Two upright tubes on a trailer, a jockey wheel's and a rear prop's, slide in clamps bored 47.7 mm, and each needs a stop at its top so that it can't drop through when the clamp is loosened. One design is to serve both, 600 a year. The tubes measure 47.6 mm outside with a 3 mm wall. In the jockey's tube the cap also guides a spindle with an 11.92 mm journal and takes its upward thrust of 1.1 kN, through a thrust bearing 12 x 26 x 9 mm whose top lies 12 mm below the tube's end. The crank's hub turns 10.2 mm above that end. Rain and mud are to be expected, and people's hands pass close by.

The cap is stop, guide and thrust face in one, and all three are round about the tube's axis. It is turned from S235 bar, which welds readily to the tube. The weld can't lie in the corner under the flange, though: the clamp's bore leaves the tube only 0.1 mm, and a 3 mm bead there would hold the cap off the clamp. So the cap's plug is welded through the tube's wall instead. The tubes' designer is asked for three 8 mm holes round each tube, 6 mm below its end, where the plug lies behind the whole of each hole. The welds are dressed flush with the tube, so that it still slides in the clamp. Together they have 150 mm², and carry the spindle's 1.1 kN at about 7 N/mm².

A plug 12 mm long enters the tube and gives the thrust bearing a flat seat at the right depth. At 41.3 mm it has 0.3 mm of play, so it drops in and still centres the spindle. The 12 mm bore is reamed and leaves the journal 0.08 mm.

Above the tube's end the cap widens to 56 mm. That is 4 mm more than the clamp's bore on every side, enough to catch the tube. This flange is 10 mm thick and ends 0.2 mm below the crank's hub. A 4 mm chamfer takes the corner off where hands pass.

The prop has no spindle and doesn't need the bore, but a second version would only add another part to make and stock.

The part in FreeCAD (millimetres):

```python
"""Tube cap."""

import FreeCAD as App
import Part
from FreeCAD import Vector

TUBE_D = 47.625
TUBE_WALL = 3
CAP_PLUG = 12


def bevel(body, size, d, z):
    """Chamfers the rim about z that is given by diameter and height."""
    rim = [e for e in body.Edges
           if isinstance(e.Curve, Part.Circle)
           and abs(2 * e.Curve.Radius - d) < 0.01
           and e.Curve.Center.distanceToPoint(Vector(0, 0, z)) < 0.01]
    return body.makeChamfer(size, rim)


plug = TUBE_D - 2 * TUBE_WALL - 0.3
cap = Part.makeCylinder(plug / 2, CAP_PLUG, Vector(0, 0, -CAP_PLUG))  # welded through three holes of 8 in the tube, 6 below its end
cap = cap.fuse(Part.makeCylinder(56 / 2, 10))
cap = cap.cut(Part.makeCylinder(12 / 2, CAP_PLUG + 12, Vector(0, 0, -CAP_PLUG - 1)))
cap = cap.removeSplitter()
cap = bevel(cap, 4, 56, 10)
cap = bevel(cap, 1, plug, -CAP_PLUG)

result = cap
Part.show(result)
```
